The camera of a mini quadcopter looks out through the front wall, and this piece holds and frames it. Datum: lens axis and the wall's outer face; mm.
- Wall: 1.0 thick, 9.1 wide outside, 7.1 between its side walls inside. The seat is 5.72 across, and is closed from above by the cover after this piece is in.
- Floor inside: flat, 2.0 below the axis, with a slot 5.7 wide along its middle.
- Camera: lens barrel 4.2 across and 4 long, on a sensor block 5.5 square and 1.8 thick, whose front lies 2.1 behind the datum. It goes in from behind and must sit level.
- A folded arm passes 2.8 in front of the datum.
- The glass should not touch a table first.
- Yearly quantity 100,000.

Since the seat closes round it from above, the bezel can grip the wall with a groove. A flange, 8.2 across and 0.6 thick, lies outside; ears lie inside; and the 5.6 neck between them is 1.1 long for the 1.0 wall. Glue fills the rest.

The ears are 6.9 wide and 4.0 high, so their lower edge stands on the floor 2.0 below the axis and keeps the picture level. Behind them two cheeks, 5.6 apart, hold the 5.5 sensor square.

The lens reaches 4 - 2.1 = 1.9 in front of the wall. The bezel's tube ends at 2.1, so the glass sits 0.2 back, and 0.7 is left to the passing arm.

The bore is 4.32, which leaves only 0.64 of wall in the neck. I mould it in PA6, which fills that. The mould pulls along the axis, and two slides form the groove.

The model, in CadQuery:

```python
"""Lens bezel. The origin is on the lens axis at the wall's outer face; z runs forward out of the wall, and y is up.
FLOOR_Z and LENS_Z are heights above the ground under the aircraft; only the difference between floor and lens counts here."""

import cadquery as cq

WALL = 1
ON_BASE = (True, True, False)
FLOOR_Z = 12.5
FLOOR_TOP = FLOOR_Z + WALL
LENS_Z = 15.5
BEZEL_FLANGE_D, BEZEL_FLANGE_T, BEZEL_D, BEZEL_L, MOUTH_D = 8.2, 0.6, 5.7, 2.1, 4.8
NECK_D, NECK_L, GLUE_GAP = 5.6, WALL + 0.1, 0.06
EARS, CHEEK_L = (6.9, 2 * (LENS_Z - FLOOR_TOP)), 1.2  # they stand on the chassis' floor and hold the sensor square
LENS_D = 4.2
SENSOR_W = 5.5

back = -NECK_L - WALL
bezel = (
    cq.Workplane("XZ")
    .polyline([
        (0, back),
        (NECK_D / 2, back),
        (NECK_D / 2, 0),
        (BEZEL_FLANGE_D / 2, 0),
        (BEZEL_FLANGE_D / 2, BEZEL_FLANGE_T),
        (BEZEL_D / 2 + 0.2, BEZEL_FLANGE_T),
        (BEZEL_D / 2, BEZEL_L),
        (0, BEZEL_L),
    ])
    .close()
    .revolve(360, (0, 0, 0), (0, 1, 0))
    .faces(">Z").edges().fillet(0.2)
)
ears = cq.Workplane("XY", origin=(0, 0, back - CHEEK_L)).box(*EARS, WALL + CHEEK_L, centered=ON_BASE)
sensor = cq.Workplane("XY", origin=(0, 0, back - CHEEK_L)).box(SENSOR_W + 0.1, EARS[1], CHEEK_L, centered=ON_BASE)
bore = (
    cq.Workplane("XZ")
    .polyline([
        (0, back),
        (LENS_D / 2 + 0.25, back),
        (LENS_D / 2 + GLUE_GAP, back + 0.3),
        (LENS_D / 2 + GLUE_GAP, BEZEL_L - 0.2),
        (MOUTH_D / 2, BEZEL_L - 0.2),
        (MOUTH_D / 2, BEZEL_L),
        (0, BEZEL_L),
    ])
    .close()
    .revolve(360, (0, 0, 0), (0, 1, 0))
)

result = bezel.union(ears).cut(sensor).cut(bore)
```
